A robot's cable bundle, whose leads lie loose in a jacket 50 mm across, is held at four places along the arm: one on the turret, two on the lower arm and one on the elbow. At each, a slit rubber insert wraps the bundle, and this part presses the insert onto a flat seat.

- Insert: 58 mm wide, 58.5 mm high and 46 mm long along the cable. It must be squeezed slightly, so that the bundle neither slides nor turns.
- Seat: flat, 108 mm across the cable and at least 52 mm along it.
- Pull along the cable: up to 250 N, in jerks, as the arm swings. On the lower arm a tie also binds the bundle to a plate, 54 mm along the cable from each clamp's middle.
- A fitter opens it from above with one hand tool, without threading the cable out.
- Oil, dust and warmth; no edge may cut the jacket.
- 12,000 a year.

At 12,000 a year a strap punched from strip is the cheapest answer: DC01 sheet, 2 mm thick, which bends easily, then tumbled to take off the burrs and painted.

It is a hat with four bends. Inside it measures 58 by 58 mm, so screwing it down squeezes the 58.5 mm insert by half a millimetre. It is 44 mm long, and the insert stands out 1 mm at each end, which keeps the steel's edge off the jacket.

Each foot is 22 mm wide, which makes the strap 106 mm across, just inside the seat. One M6 screw through each foot, 42 mm from the middle, leaves 3 mm between its head and the bend. Both screws are reached from above, and the strap then lifts off over the cable.

The strap alone does not hold the 250 N pull. Half a millimetre in 58.5 mm, on rubber of 5 N/mm² and over 58 by 46 mm, presses with 114 N. With a friction of 0.5 on two sides that holds 114 N if the bundle is as stiff as the rubber, and loose leads are held by less. So jacket and leads must be tied to a plate beside every clamp. The lower arm has its two plates. The turret and the elbow still lack theirs. One each is asked of the tie plates' designer, before the strap is made: 3 mm steel with rounded edges, 106 mm across and 73 mm along the cable. It lies under the insert and the feet, which leaves the squeeze as it is, and the strap's own screws hold it through two 6.6 mm holes 84 mm apart. These screws are M6 x 12 there, instead of M6 x 10. The plate reaches 50 mm from the clamp's middle toward the lower arm, and 23 mm the other way. Its two slots of 5 by 14 mm, set 56 mm apart, begin 30 mm from the middle, past the seat, so that the tie can pass beneath.

A nylon tie 12.7 mm wide, drawn to 250 N, presses on the bundle's upper half with 250π = 785 N and pulls it onto the plate with 500 N. With a friction of 0.3 that holds 386 N, and still 257 N when the nylon has slackened by a third. The strap lifts off as before, and the bundle stays tied to its plate. Until the turret and the elbow have their plates, the clamps there have only the strap's 114 N at best, and miss the 250 N.

CAD program (CadQuery, mm):

```python
"""Arm clamp."""

import cadquery as cq

CLEARANCE = 6.6  # for M6
CLAMP_T, CLAMP_FOOT, CLAMP_LENGTH = 2, 22, 44

# A hat-shaped strap over a rubber insert; w and h are the strap's width and height inside.
w, h = 58, 58

leg = [
    (w / 2, h),
    (w / 2, 0),
    (w / 2 + CLAMP_T + CLAMP_FOOT, 0),
    (w / 2 + CLAMP_T + CLAMP_FOOT, CLAMP_T),
    (w / 2 + CLAMP_T, CLAMP_T),
    (w / 2 + CLAMP_T, h + CLAMP_T),
]

clamp = (
    cq.Workplane("XZ")
    .polyline(leg + [(-x, z) for x, z in leg[::-1]])
    .close()
    .extrude(CLAMP_LENGTH / 2, both=True)
)

# Inner radius: 1.5 thicknesses.
clamp = (
    clamp.edges("|Y and (not (<Z or >Z))")
    .filter(lambda e: abs(e.Center().x) < w / 2 + CLAMP_T + 1)
    .fillet(1.5 * CLAMP_T)
)
clamp = (
    clamp.edges("|Y and (<Z or >Z)")
    .filter(lambda e: abs(e.Center().x) < w / 2 + CLAMP_T + 1)
    .fillet(2.5 * CLAMP_T)
)

screws = [(-w / 2 - 13, 0), (w / 2 + 13, 0)]
clamp = (
    clamp.copyWorkplane(cq.Workplane("XY", origin=(0, 0, CLAMP_T)))
    .pushPoints(screws)
    .hole(CLEARANCE)
)

result = clamp
```
